This shaft carries the rotor of a small stepper motor and drives a belt pulley. All distances run back from the motor's mounting face.

- Pulley: 8 mm bore, on 20 mm of shaft in front of the face, with a flat 0.5 mm deep and 15 mm long from the tip.
- Bearings: 8 mm bore, 5 mm wide, at 2.5 to 7.5 mm and 34.5 to 39.5 mm, each pressed against a shoulder.
- Rotor: two steel cores, 9.5 mm bore, from 9 to 20 and 22 to 33 mm, each with a 2 mm wide tab reaching in to 4.25 mm from the axis. Between them sits a brittle ring magnet, 10 mm bore, magnetised along the shaft; its flux must not leak past the cores.
- An encoder magnet's holder, with a 4 mm stem 4 mm long, is glued into the rear end, at 40.5 mm.
- Loads: 0.48 N m, and 20 N sideways 18 mm in front of the face.
- 10,000 a year.

The ring magnet settles the material: a magnetic shaft would short it, so I use stainless 303, which also turns well.

The belt's moment at the undercut, under the front bearing's rear edge, is about 430 N mm. On 7.7 mm that is under 10 MPa, or about 13 MPa with the full torque, so the given diameters are ample.

A 10.5 mm collar, 1.5 mm long, stops the front bearing on one side and the cores on the other. The core seat is knurled, nominally 9.54 mm, and grips the 9.5 mm bores. Behind it the shaft drops to 9.4 mm, which leads the cores on and forms the rear bearing's shoulder. Undercuts 0.15 mm deep let both bearings and the front core seat square.

The keyway's floor lies 4.15 mm from the axis, outside the 8.005 mm journals, so the cutter runs straight through without marking them. The free end is 7.99 mm, so that the pulley and front bearing slip over it. The rear hole is 5 mm deep and leaves 1 mm for glue.

The part in build123d (millimetres):

```python
"""Shaft. The mounting face is at z = 0."""

from build123d import *

EDGE = 0.3  # lead-in chamfers
SHEET = 0.5
STATOR_SHEETS = 54
CORE_SHEETS, CORE_BORE = 22, 9.5
KEY_W = 2
KEYWAY_AT = 4.15
MAGNET_T = 2
SHAFT_D, SHAFT_OUT, SHAFT_TIP = 8, 20, 0.5
SHAFT_PLAY = 0.01
JOURNAL_TIGHT = 0.005
KNURL_TIGHT = 0.04  # the core seat has a straight knurl and is drawn smooth
FLAT_DEEP, FLAT_L = 0.5, 15
COLLAR_D, COLLAR_L, CORE_LEAD_D = 10.5, 1.5, 9.4  # the cores stop on the collar; it and the seat's plain end are the bearings' shoulders
UNDERCUT_W, UNDERCUT_DEEP = 0.6, 0.15  # at each shoulder
BEARING_W = 5
SHAFT_TAIL = 1
STEM_D = 4
STEM_HOLE_DEEP = 5
CAP_L = 7.5
JOURNAL_D = SHAFT_D + JOURNAL_TIGHT
STACK = STATOR_SHEETS * SHEET
CORE_L = CORE_SHEETS * SHEET
ROTOR_L = 2 * CORE_L + MAGNET_T
ROTOR_Z = CAP_L + (STACK - ROTOR_L) / 2
REAR_BEARING_Z = ROTOR_Z + ROTOR_L + COLLAR_L
SHAFT_END = REAR_BEARING_Z + BEARING_W + SHAFT_TAIL
COLLAR_Z = ROTOR_Z - COLLAR_L
UNDERCUTS = [(SHAFT_D, COLLAR_Z - UNDERCUT_W), (CORE_BORE, ROTOR_Z), (SHAFT_D, REAR_BEARING_Z)]  # diameter, and where each begins

r, free, seat = JOURNAL_D / 2, (SHAFT_D - SHAFT_PLAY) / 2, (CORE_BORE + KNURL_TIGHT) / 2
collar, lead, end = COLLAR_D / 2, CORE_LEAD_D / 2, ROTOR_Z + ROTOR_L
with BuildPart() as shaft:
    with BuildSketch(Plane.XZ):
        Polygon((0, -SHAFT_OUT), (free - SHAFT_TIP, -SHAFT_OUT), (free, SHAFT_TIP - SHAFT_OUT), (free, 0), (r, 0),
                (r, COLLAR_Z), (collar, COLLAR_Z), (collar, ROTOR_Z), (seat, ROTOR_Z), (seat, end), (lead, end + EDGE), (lead, REAR_BEARING_Z),
                (r, REAR_BEARING_Z), (r, SHAFT_END - EDGE), (r - EDGE, SHAFT_END), (0, SHAFT_END), align=None)
        with Locations(*[(d / 2 - UNDERCUT_DEEP, z) for d, z in UNDERCUTS]):
            Rectangle(collar, UNDERCUT_W, align=Align.MIN, mode=Mode.SUBTRACT)
    revolve(axis=Axis.Z)
    with Locations((0, 0, SHAFT_END)):
        Hole(STEM_D / 2, STEM_HOLE_DEEP)
    with Locations((FLAT_DEEP - SHAFT_D / 2, 0, -SHAFT_OUT)):
        Box(r, SHAFT_D, FLAT_L, align=(Align.MAX, Align.CENTER, Align.MIN), mode=Mode.SUBTRACT)
    with Locations((-KEYWAY_AT, 0, 0)):
        Box(r, KEY_W, SHAFT_END, align=(Align.MAX, Align.CENTER, Align.MIN), mode=Mode.SUBTRACT)

result = shaft.part
```
